Design the upright that holds a welding hose above a travelling robot.
- Foot: stands on a steel arm and is held by four M8 screws from below, on a 42 mm square round its axis. The screws reach 20 mm into it.
- Top: a boom is bolted on with two M8 screws at opposite corners of the same 42 mm square. A spring balancer with up to 4 kg hangs 615 mm out.
- The hose must hang about 1100 mm above the foot. Balancer and sling take 410 mm below the boom's underside.
- Side: a 4 kg wire feeder on a plate with two M8 screws one above the other, at a height the dealer can change.
- Sideways stops at 8 m/s².
- It travels with the carriage, so weight counts. Yearly need: 500.

An adjustable feeder calls for slots along the whole height, and an extruded profile brings them for nothing. I use 6063-T6, 60 x 60 mm, with an 8 mm slot in each side, sawn to length and anodised. The hose height plus the hanging gear, 1100 + 410, sets the length at 1515 mm.

Four round channels in the corners lie on the 42 mm square. They are tapped M8, 24 mm deep: all four at the foot, two diagonal ones at the top. So no end plates or welding are needed.

The middle is hollow, 31 mm square, which brings the mast to about 7.9 kg. The section still has a second moment of some 770 000 mm⁴. The balancer's 4 x 9.81 x 0.615 = 24 Nm bends the top by 0.5 mm. A stop loads the foot with about 130 Nm more, and even together they stay near 6 N/mm².

CAD program (OpenSCAD, mm):

```openscad
// Mast.

$fn = 96;

SLOT_MOUTH = 8.2;  // slot 8
SLOT_LIP = 4;
SLOT_WIDTH = 16;
SLOT_DEPTH = 11;
SLOT_RADIUS = 1;
MAST = 60;
MAST_RADIUS = 3;
MAST_LENGTH = 1515;
MAST_PORTS = 21;
CORE = 31;
CORE_RADIUS = 5;
THREAD = 8;  // M8, tapped into the ports
THREAD_DRILL = 6.8;
THREAD_DEPTH = 24;
eps = 0.01;

MAST_SPOTS = [for (x = [-MAST_PORTS, MAST_PORTS], y = [-MAST_PORTS, MAST_PORTS]) [x, y]];

module rounded_square(size, r) {
    offset(r) square(size - 2 * r, center = true);
}

// Its mouth lies on the frame's origin and looks along x.
module t_slot() {
    translate([-SLOT_LIP - 1, -SLOT_MOUTH / 2])
        square([SLOT_LIP + 2, SLOT_MOUTH]);
    hull() {
        translate([-SLOT_LIP - 1, -SLOT_WIDTH / 2])
            square([1, SLOT_WIDTH]);
        for (side = [-1, 1])
            translate([-SLOT_DEPTH + SLOT_RADIUS, side * (SLOT_WIDTH / 2 - SLOT_RADIUS)])
                circle(SLOT_RADIUS);
    }
}

module mast_section() {
    difference() {
        rounded_square(MAST, MAST_RADIUS);
        for (a = [0, 90, 180, 270])
            rotate(a) translate([MAST / 2, 0]) t_slot();
        rounded_square(CORE, CORE_RADIUS);
        for (spot = MAST_SPOTS)
            translate(spot) circle(d = THREAD_DRILL);
    }
}

module mast_holes() {
    for (spot = MAST_SPOTS)
        translate([spot.x, spot.y, -eps])
            cylinder(d = THREAD, h = THREAD_DEPTH + eps);
    for (x = [-MAST_PORTS, MAST_PORTS])
        translate([x, x, MAST_LENGTH - THREAD_DEPTH])
            cylinder(d = THREAD, h = THREAD_DEPTH + eps);
}

difference() {
    linear_extrude(MAST_LENGTH) mast_section();
    mast_holes();
}
```
